- Sits between a robot's tool flange and the 15 mm aluminium deck of a gripper, and centres one on the other.
- Flange: 200 mm across, with a 100 mm pilot recess 8 mm deep. On a 160 mm circle it has a 12 mm dowel hole at 0° and M12 threads at every further 30°.
- Deck: a 100 mm centre hole and the same bolt circle, with a second dowel at 180°.
- A bracket on the deck stands 12.4 mm high with its screw heads. It must stay below the flange's face.
- An oil drain plug on the flange's axis must be reachable from below.
- Load: 180 kg hanging, and 1.3 kN m of turning torque.
- Every kilogram counts against the robot's payload.
- 300 a year.

A ring of 6061-T6 aluminium meets the weight aim: it comes to about 1.6 kg, where steel would be nearly three times as heavy. All main surfaces are round, so it is turned from bar; the holes are then drilled and reamed in a jig.

The body is 20 mm thick, which keeps the bracket's 12.4 mm below the flange's face. Its 198 mm outside stays within the flange.

A spigot of 99.94 mm centres it in the flange. It is 6 mm high, so it can't touch the recess's floor. A second one of 99.4 mm enters the deck by 5 mm. The 60 mm bore leaves the drain plug open to a key.

Six of the eleven threads are used. Even at 25 kN each, the screws grip by friction with 6 × 25 × 0.15 × 0.08 = 1.8 kN m, more than the torque. Two reamed 12 mm holes take the dowels, which fix the angle.

The model, in OpenSCAD:

```openscad
// Tool adapter.

$fn = 360;

PILOT_PLAY = 0.06;
CLEAR_12 = 13.5;
DOWEL = 12.02;
eps = 1;

TOOL_PILOT = 100;
TOOL_CIRCLE = 160;
ADAPTER = 20;
PILOT_R = (TOOL_PILOT - PILOT_PLAY) / 2;
ADAPTER_PROFILE = [
    [30, -ADAPTER - 5],
    [48.7, -ADAPTER - 5],
    [49.7, -ADAPTER - 4],
    [49.7, -ADAPTER],
    [98, -ADAPTER],
    [99, 1 - ADAPTER],
    [99, -1],
    [98, 0],
    [PILOT_R, 0],
    [PILOT_R, 5],
    [PILOT_R - 1, 6],
    [30, 6]
];

module ring(diameter, count, start = 0) {
    for (k = [0 : count - 1])
        rotate([0, 0, start + 360 * k / count])
            translate([diameter / 2, 0, 0])
                children();
}

// A hole through the flange.
module drilled(d) {
    translate([0, 0, -ADAPTER - eps])
        cylinder(h = ADAPTER + 2 * eps, d = d);
}

difference() {
    rotate_extrude()
        polygon(ADAPTER_PROFILE);

    // tool screws
    ring(TOOL_CIRCLE, 6, 30)
        drilled(CLEAR_12);

    // dowels
    ring(TOOL_CIRCLE, 2)
        drilled(DOWEL);
}
```
